Under a mist sprayer's tank, this part holds a 44 mm deep pool of chlorine disinfectant over eight 20 mm discs in rings 25 x 5, all below a duct mouth 112 mm wide, centred over the datum at z 5.5; 1,000 are needed a year. The datum is the centre of the ABS housing's rim, 378 x 360 outside, with screw posts at (±142,±108). The tank, with 160 N of liquid in it, has its floor at z 26.5 and rim at 3; a blower below needs an opening of 26 x 30 at (111,21), screws 50 apart along y; two disc drivers hang at (165,±27), screws 18 apart along x; a float yoke stands at z −24.5, screws at (−43,103) and (−29,103), and its float rests at (52,103), z −50, when the pool is dry; an M8 level switch sits at (54,−54); an overflow pipe in a 20 x 14 bung at (86,117) drains into a 25 mm pipe, whose top is at z −91.5; and ramps reach 1 in 12.

So many seats and openings in one watertight piece call for a moulding. PP resists the disinfectant.

A 2.5 mm plate lies on the housing's rim. The pool hangs from it, 72 mm deep and 140 x 207 in plan, with a bay for the overflow. On a 1 in 12 ramp the liquid rises 207 / 2 / 12 = 9 mm, and 28 mm are free.

Six upright ribs carry the tank's floor. They are 1,260 mm long in all, so the full tank, under 200 N with its own weight, presses them with less than 0.1 MPa. Ribs 22 mm deep stiffen the plate from below.

The air opening has a chimney 14 mm high, which keeps liquid out of the blower. A wall of the same height takes the seal that closes the mist in under the tank.

The discs sit on a 40 mm radius, inside the duct's mouth. Bosses 4 mm high stop the clamping, so the 5 mm rings are squeezed by a fifth. The four housing screws get slots toward the middle, since PP shrinks more than ABS.

The part in CadQuery (millimetres):

```python
"""Basin. z = 0 is the top of its plate, 2.5 above the brief's datum."""

import math
import cadquery as cq

SIDES = (-1, 1)
CLEAR = {3: 3.4, 4: 4.5, 5: 5.5, 6: 6.6, 10: 11}  # ISO 273 medium
MIST_L = 378
MIST_W = 360
BEVEL_X, BEVEL_Y, SOFT_R = 25, 19, 9
THIN = 2.5
TANK_SKIRT = 2.2
FLOOR_Z = 24
BAFFLE = 21
TANK_PLAY = 1.2
WELL_X, WELL_Y, WELL_Z, SHELF_Z = 70, (-70, 137), -72, -27
STEP_H = 9
CHAMBER_H = FLOOR_Z - 10
SCUPPER_Y = 110
SEAT_X, SEAT_Y, SEAT_L = (-172, -90, 146), (-157, -90, 157), (120, 300)  # ribs that carry the tank's floor, round the chamber and near the housing's walls
DISCS, DISC_SCREWS = ([(r * math.cos(math.radians(turn + 45 * k)), r * math.sin(math.radians(turn + 45 * k))) for r in radii for k in range(8)] for radii, turn in (([40], 22.5), ([25.5, 49], 0)))
DISC_D = 25
DISC_OPEN = 17
DISC_GAP = 4
PILLARS = [(a * 142, b * 108) for a in SIDES for b in SIDES]
BANK_X = 161
BANK_Y = 27
BANK_PITCH = 18
FLOAT_Y = 103
FLOAT_PIVOT = (-34, -7)
FLOAT_TOP = FLOOR_Z - BAFFLE
FLOAT_SWING = math.radians(8)
FLOAT_BELL = (59, 66, 50, 43)
RIM_X, RIM_Z = FLOAT_BELL[0] + FLOAT_BELL[1] / 2 - 0.5, FLOAT_TOP - FLOAT_PIVOT[1] - FLOAT_BELL[3]
BELL_RIM = (
    RIM_X * math.cos(FLOAT_SWING) + RIM_Z * math.sin(FLOAT_SWING),
    RIM_Z * math.cos(FLOAT_SWING) - RIM_X * math.sin(FLOAT_SWING),
)  # with the pool dry
YOKE_SCREWS = (-43, -29)
BLOWER_X = 111
AIR_Y = 21
AIR_PORT = (26, 30)
BLOWER_PITCH = 50
LEVEL_AT = (54, -54)
DRAIN_AT = (86, WELL_Y[1] - 20)
CHIMNEY_H = 14
BUNG_D = 20
BUNG_L = 14
SPOUT_Z = -104


def grid(x, y):
    return [(a * x, b * y) for a in SIDES for b in SIDES]


def shifted(points, x=0, y=0):
    return [(u + x, v + y) for u, v in points]


def drafted(section, points, span, taper=0):
    """Drafted bodies along z; section(inset) draws the profile, and section(0) holds at the start of span."""
    inset = abs(span[1] - span[0]) * math.tan(math.radians(taper))
    start = section(0).moved(cq.Location((0, 0, span[0])))
    end = section(inset).moved(cq.Location((0, 0, span[1])))
    body = cq.Workplane("XY").placeSketch(start, end).loft(ruled=True).val()
    return cq.Workplane("XY").pushPoints(points).eachpoint(lambda loc: body.moved(loc))


def rounds(points, d, span=(-999, 999), taper=0):
    """Round bosses or holes along z; d holds at the start of span."""
    return drafted(lambda inset: cq.Sketch().circle(d / 2 - inset), points, span, taper)


def pads(points, w, h, r, span, taper=0):
    """Rounded rectangles along z."""
    return drafted(
        lambda inset: cq.Sketch().rect(w - 2 * inset, h - 2 * inset).vertices().fillet(r - inset),
        points, span, taper,
    )


def outline(points):
    """A polygon; the third number rounds that corner."""
    corners = [(u, v) for u, v, r in points]
    sketch = cq.Sketch().polygon(corners + corners[:1])
    for u, v, r in points:
        sketch = sketch.vertices(cq.selectors.NearestToPointSelector((u, v, 0))).fillet(r).reset()
    return sketch


def seam(inset, span, taper=0):
    x, y, r = MIST_L / 2 - inset, MIST_W / 2 - inset, SOFT_R - inset
    u, v = MIST_L / 2 - BEVEL_X - inset / 3, MIST_W / 2 - BEVEL_Y - inset / 2
    turn = math.atan2(x - u, y - v)  # from the side to the bevel

    def section(draft):
        a, b = x - draft, y - draft
        c = u - draft * math.tan((math.pi / 2 - turn) / 2)
        d = v - draft * math.tan(turn / 2)
        return outline([(p, q, r - draft) for p, q in ((a, -d), (a, d), (c, b), (-c, b), (-a, d), (-a, -d), (-c, -b), (c, -b))])

    return drafted(section, [(0, 0)], span, taper)


def well_outline(grow):
    x, bay, r = WELL_X + grow, DRAIN_AT[0] + 20 + grow, 15 + grow
    left, right, neck = WELL_Y[0] - grow, WELL_Y[1] + grow, DRAIN_AT[1] - 20 - grow
    return outline([(-x, left, r), (x, left, r), (x, neck, 10 - grow), (bay, neck, r), (bay, right, r), (-x, right, r)])


def well(grow):
    """The pool, grown into its wall; a shelf in one corner carries the float's yoke, a bay in the next holds the standpipe."""
    pool = drafted(lambda inset: well_outline(grow - inset), [(0, 0)], (0, WELL_Z - grow), taper=1.5)
    return pool.cut(pads([(-58, 112)], 80 - 2 * grow, 80 - 2 * grow, 8 - grow, (SHELF_Z - grow, WELL_Z - 5), taper=-1.5))


CHAMBER_X, CHAMBER_Y, CHAMBER_R = (-WELL_X - 6, 132), (WELL_Y[0] - 6, WELL_Y[1] + 6), 18
CHAMBER_AT = (sum(CHAMBER_X) / 2, sum(CHAMBER_Y) / 2)


def chamber(grow, span, taper=0):
    """The outline of the mist chamber, grown into its wall."""
    return pads([CHAMBER_AT], CHAMBER_X[1] - CHAMBER_X[0] + 2 * grow, CHAMBER_Y[1] - CHAMBER_Y[0] + 2 * grow, CHAMBER_R + grow, span, taper)


def spout(grow):
    """Socket for the standpipe's bung and, below it, the spout that enters the drain pipe: their bore, grown into the wall."""
    r, bore, seat = BUNG_D / 2 + grow, 7 + grow, WELL_Z - BUNG_L - grow
    return (
        cq.Workplane("XZ")
        .polyline([(0, WELL_Z), (r + 0.1, WELL_Z), (r - 0.1, seat), (bore - 0.1, seat), (bore - 0.4, SPOUT_Z), (0, SPOUT_Z)])
        .close()
        .revolve(360, (0, 0, 0), (0, 1, 0))
        .translate((DRAIN_AT[0], DRAIN_AT[1], 0))
    )


BANK_HOLES = [(4 + s * BANK_PITCH / 2, 0) for s in SIDES]
BANK_SCREWS = [hole for s in SIDES for hole in shifted(BANK_HOLES, BANK_X, s * BANK_Y)]

under, yoke, step = WELL_Z - THIN, [(x, FLOAT_Y) for x in YOKE_SCREWS], TANK_SKIRT + TANK_PLAY
basin = (
    seam(step, (0, STEP_H), taper=6)  # locates the tank, 15 below its weld
    .cut(seam(step + THIN, (0, STEP_H), taper=-1))
    .cut(pads(grid(MIST_L / 2 - step, SCUPPER_Y), 16, 10, 1, (0, STEP_H), taper=-3))  # scuppers, so that no drip stands on the plate
    .union(chamber(THIN, (0, CHAMBER_H), taper=0.6))
    .cut(chamber(0, (0, CHAMBER_H), taper=-0.6))
    .union(pads([(x, CHAMBER_AT[1]) for x in SEAT_X], THIN, SEAT_L[0], 0.8, (0, FLOOR_Z), taper=0.6))  # seats of the tank's floor
    .union(pads([(0, y) for y in SEAT_Y], SEAT_L[1], THIN, 0.8, (0, FLOOR_Z), taper=0.6))
    .union(pads([(BLOWER_X, AIR_Y)], AIR_PORT[0] + 5, AIR_PORT[1] + 5, 4.5, (0, CHIMNEY_H), taper=1))  # air chimney
    .union(pads([(s * 45, 0) for s in SIDES], 2.2, MIST_W - 12, 0.8, (-THIN, -THIN - 22), taper=0.8))  # ribs from wall to wall, cut by the pool
    .union(pads([(0, -56), (0, 80)], MIST_L - 12, 2.2, 0.8, (-THIN, -THIN - 22), taper=0.8))
    .union(well(THIN))
    .union(spout(2.2))
    .union(seam(1, (-THIN, 0)))
    .cut(well(0))
    .cut(pads([(BLOWER_X, AIR_Y)], *AIR_PORT, 2, (-THIN, CHIMNEY_H), taper=-1))
    .union(rounds(DISCS, DISC_D + 4, (under, under - 2.5), taper=1))
    .cut(rounds(DISCS, DISC_D + 0.4, (under, under - 3), taper=-1))
    .cut(rounds(DISCS, DISC_OPEN, (under, WELL_Z)))
    .union(rounds(DISC_SCREWS, 7, (under, under - DISC_GAP), taper=1))
    .union(rounds(DISC_SCREWS, 7, (WELL_Z, WELL_Z + 6.5), taper=2))
    .cut(rounds(DISC_SCREWS, 2.8, (under - DISC_GAP, WELL_Z + 4.5), taper=0.6))
    .union(rounds(yoke, 6.5, (SHELF_Z - THIN, SHELF_Z - 11.5), taper=1))
    .cut(rounds(yoke, 2.3, (SHELF_Z, SHELF_Z - 9.5), taper=0.6))
    .union(rounds([(FLOAT_PIVOT[0] + BELL_RIM[0], FLOAT_Y)], 4, (FLOAT_PIVOT[1] + BELL_RIM[1], WELL_Z - 1), taper=-1))  # the float rests here
    .cut(spout(0))
    .cut(rounds([LEVEL_AT], 8.3, (under, WELL_Z)))
)
for x, y in PILLARS:  # toward the middle, since PP shrinks more than the housing's ABS, and less evenly
    slot = cq.Workplane("XY", origin=(x, y, 0)).slot2D(7, 4.8, math.degrees(math.atan2(y, x))).extrude(-THIN)
    basin = basin.cut(slot)
basin = basin.cut(rounds(BANK_SCREWS, CLEAR[4]))
basin = basin.cut(rounds([(BLOWER_X, AIR_Y + s * BLOWER_PITCH / 2) for s in SIDES], CLEAR[3]))

result = basin
```
